Design a floor robot's dust bin: 3 mm crumbs in at x 17, 80 ml held, filtered air out at x −50. x forward from the body's middle, z up from the floor.

The well spans x −85.5 to 31.8 and y ±48.8. Below z 41 ribs narrow it to x 25.8, y ±46.8, tapering 1°. Its shelf is at z 37.3 behind x −14; ahead, a seat at z 15.5 surrounds a slot 8.3 x 51.3. Through the shelf's 36 mm hole a 33 mm foam ring reaches z 37.9; press it to 36.6.

The cover closes at z 57.9. There you hold the knurled ends of its two 2 mm hinge pins at x −80, y ±22 to ±30. Its 16 mm wide latch hangs at x 27.7 to 28.9, barb forward at z 45. The 99.5 x 92.5 filter, hole 24.4, lies at z 50.4.

The cover takes 50 N. 200,000 yearly.

I make the nozzle, the dirt room and the air outlet one ABS moulding with 1.4 mm walls, 2.1 round the outlet's tube to hold up the filter's inner edge, so the whole dirty path comes out with the bin.

The nozzle goes down through the slot. Its mouth is 2 mm off the floor behind and 5.5 in front, so crumbs pass under the front edge. A chimney, 5 x 48 mm and narrowing to 4.1, rises to z 43. Below that height the deep front and the shallow rear hold about 90 ml.

Air rises through the filter, which rests on a ledge about 1.3 mm wide, and leaves by a 22 mm tube. The tube's foot stands 0.7 mm below the shelf and presses the foam to z 36.6.

At the front a bar on two cheeks catches the latch. At the rear two knuckles with 1.97 mm bores grip the pins; two slides form them.

The 50 N go down the walls to shelf and seat, at about 0.1 MPa.

The part in build123d (millimetres):

```python
"""Bin. Air comes up the nozzle's chimney, rises through the filter and leaves down the round tube"""

from math import copysign, radians, tan
from build123d import *

WALL = 1.6
THIN_WALL = 1.4
DRAFT, RIB_DRAFT, LEAD_IN = 1.0, 0.6, 0.3
PRESS_BORE = 1.97
SIDES = (1, -1)
BLOWER_X = -50.0
INLET_D = 22.0
SEAL_D = 33.0
SEAL_SEAT = 0.7
BIN_X0, BIN_X1, BIN_HALF, BIN_CORNER, BIN_STEP_X = -76.0, 27.0, 48.0, 11.0, -13.0
BIN_Z, BIN_SHELF_Z, BIN_LEDGE_Z, BIN_RIM_Z = 15.5, 37.3, 49.0, 57.9
FILTER_Z = BIN_LEDGE_Z + THIN_WALL
CLOTH_T = 1.0
CLOTH_SQUEEZE = 0.25
FRAME_T = 2.0
FILTER_TOP = FILTER_Z - CLOTH_SQUEEZE + CLOTH_T + FRAME_T
LATCH_X = BIN_X1 + 0.7
LATCH_W = 16.0
LATCH_T = 1.2
KEEPER_X, KEEPER_Z, KEEPER_H = LATCH_X + LATCH_T + 0.3, 45.0, 3.5
NOZZLE_X, NOZZLE_L, NOZZLE_W, CHIMNEY_Z = 17.0, 48.0, 5.0, 43.0
NOZZLE_Z = 2.0
NOZZLE_LIP_Z = 5.5
HINGE_X = BIN_X0 - 4
HINGE_Z = BIN_RIM_Z
HINGE_Y = 22.0
HINGE_PIN = 16.0
KNUCKLE_R = 2.4
LEAF_W = HINGE_PIN / 2 - 0.2


def lean(height, draft=DRAFT):
    """How far a drafted wall moves in over that height."""
    return height * tan(radians(draft))


class Peg(BasePartObject):
    """A round post or hole, d across at z0, that narrows by its draft toward z1."""

    def __init__(self, d, z0, z1, draft=0.0, mode=Mode.ADD):
        plane, height = Plane((0, 0, z0), x_dir=(1, 0, 0), z_dir=(0, 0, z1 - z0)), abs(z1 - z0)
        peg = Solid.make_cone(d / 2, d / 2 - lean(height, draft), height, plane) if draft else Solid.make_cylinder(d / 2, height, plane)
        super().__init__(peg, mode=mode)


class Pad(BasePartObject):
    """A plan extruded from z0 to z1, up or down, narrowing by its draft."""

    def __init__(self, plan, z0, z1, draft=0.0, mode=Mode.ADD):
        face, rise = plan.face(), Vector(0, 0, abs(z1 - z0))
        pad = Solid.extrude_taper(face, rise, draft) if draft else Solid.extrude(face, rise)
        super().__init__((pad if z1 > z0 else pad.mirror(Plane.XY)).translate((0, 0, z0)), mode=mode)


class Turned(BasePartObject):
    """A section of (radius, z) corners revolved about z."""

    def __init__(self, *corners, mode=Mode.ADD):
        super().__init__(Solid.revolve(Face(Wire.make_polygon([(r, 0, z) for r, z in corners])), 360, Axis.Z), mode=mode)


class Bore(Turned):
    """A hole from its mouth at z0, which has a lead-in, to z1."""

    def __init__(self, d, z0, z1, draft=0.0, lead=LEAD_IN):
        r, throat = d / 2, z0 + copysign(lead, z1 - z0)
        super().__init__((0, z0), (r + lead, z0), (r - lean(lead, draft), throat), (r - lean(abs(z1 - z0), draft), z1), (0, z1), mode=Mode.SUBTRACT)


def oblong(length, width, corner=0.0, at=(0, 0)):
    """A rectangle, its length along x; a corner of half its smaller side makes it a slot."""
    with BuildSketch() as plan:
        with Locations(at):
            if corner >= min(length, width) / 2:
                SlotOverall(max(length, width), min(length, width), rotation=90 * (width > length))
            elif corner:
                RectangleRounded(length, width, corner)
            else:
                Rectangle(length, width)
    return plan.sketch


def span(x0, x1, half, corner=0.0, grow=0.0):
    """A rectangle from x0 to x1 on the centreline, grown all round."""
    return oblong(x1 - x0 + 2 * grow, 2 * (half + grow), corner and corner + grow, ((x0 + x1) / 2, 0))


def tub(x0, x1, half, corner, step_x, top, shelf, bottom, grow=0.0):
    """The stepped shape of the bin's outside and of its hollow: shallow at the rear, deep in front."""
    with BuildPart() as body:
        Pad(span(x0, x1, half, corner, grow), top, shelf - grow, DRAFT)
        Pad(span(step_x, x1, half, corner, grow - lean(top - shelf + grow)), shelf - grow, bottom - grow, DRAFT)
    return body.part


def bin_plan(grow=0.0):
    return span(BIN_X0, BIN_X1, BIN_HALF, BIN_CORNER, grow)


def leaf(y, reach, way):
    """One leaf of the cover's hinge: a knuckle with a strap that runs forward, above the axis or below it."""
    with BuildPart() as half:
        with BuildSketch(Plane.XZ.offset(-y)):
            with Locations((HINGE_X, HINGE_Z)):
                Circle(KNUCKLE_R)
            with Locations((HINGE_X + reach / 2, HINGE_Z + way * KNUCKLE_R / 2)):
                Rectangle(reach, KNUCKLE_R)
        extrude(amount=LEAF_W / 2, both=True)
    return half.part


def hinge_mouths(y):
    """The outer faces of the two leaves that lie y from the middle, z pointing inward."""
    return [Pos(HINGE_X, side * (y + LEAF_W / 2), HINGE_Z) * Rot(side * 90, 0, 0) for side in SIDES]


def keeper_relief():
    """The room over the keeper's bar."""
    with BuildPart() as room:
        Pad(span(KEEPER_X - 0.4, KEEPER_X + 5, LATCH_W), BIN_RIM_Z, KEEPER_Z + KEEPER_H, DRAFT)
    return room.part


body = (BIN_X0 + THIN_WALL, BIN_X1 - THIN_WALL, BIN_HALF - THIN_WALL, BIN_CORNER - THIN_WALL, BIN_STEP_X)
outside = NOZZLE_W + 2 * THIN_WALL
with BuildPart() as keeper:  # a bar on two cheeks, which the latch passes behind
    Pad(span(BIN_X1 - 2.4, KEEPER_X + WALL, LATCH_W / 2 + 2), BIN_RIM_Z, KEEPER_Z, DRAFT)
    Pad(span(BIN_X1 - 4, KEEPER_X, LATCH_W / 2 + 0.5), KEEPER_Z, BIN_RIM_Z, RIB_DRAFT, mode=Mode.SUBTRACT)
    add(keeper_relief(), mode=Mode.SUBTRACT)
with BuildPart() as nozzle:  # its mouth slopes up toward the front, so that crumbs pass in under the lip
    Pad(oblong(outside, NOZZLE_L + 2 * THIN_WALL, 5), BIN_Z, 0, RIB_DRAFT)
    split(bisect_by=Plane((0, 0, (NOZZLE_Z + NOZZLE_LIP_Z) / 2), z_dir=(NOZZLE_Z - NOZZLE_LIP_Z, 0, outside)))
with BuildPart() as dust_bin:
    Pad(bin_plan(), BIN_RIM_Z, BIN_LEDGE_Z, DRAFT)
    add(tub(*body, BIN_LEDGE_Z, BIN_SHELF_Z, BIN_Z))
    add([leaf(side * (HINGE_Y + HINGE_PIN / 4), BIN_X0 + 1 - HINGE_X, -1) for side in SIDES])
    add(keeper.part)
    Pad(bin_plan(-THIN_WALL), BIN_RIM_Z, FILTER_Z, DRAFT, mode=Mode.SUBTRACT)
    add(tub(*body, FILTER_Z, BIN_SHELF_Z, BIN_Z, -THIN_WALL), mode=Mode.SUBTRACT)
    with Locations((NOZZLE_X, 0)):
        add(nozzle.part)
        Pad(oblong(NOZZLE_W + 2.4, NOZZLE_L + 2.4, 5), BIN_Z + THIN_WALL, CHIMNEY_Z, RIB_DRAFT)
        Pad(oblong(NOZZLE_W, NOZZLE_L, 4), NOZZLE_Z, CHIMNEY_Z, RIB_DRAFT, mode=Mode.SUBTRACT)
    with Locations((BLOWER_X, 0)):
        Peg(SEAL_D + 1, BIN_SHELF_Z, BIN_SHELF_Z - SEAL_SEAT, 10)  # foot that presses on the foam ring
        Peg(INLET_D + 4.4, BIN_SHELF_Z + THIN_WALL, FILTER_Z, DRAFT)
        Peg(INLET_D + 2, FILTER_Z, FILTER_TOP)
        Peg(INLET_D + 0.3, BIN_SHELF_Z - SEAL_SEAT, FILTER_TOP, DRAFT, mode=Mode.SUBTRACT)
    with Locations(hinge_mouths(HINGE_Y + HINGE_PIN / 4)):
        Bore(PRESS_BORE, 0, LEAF_W)

result = dust_bin.part
```
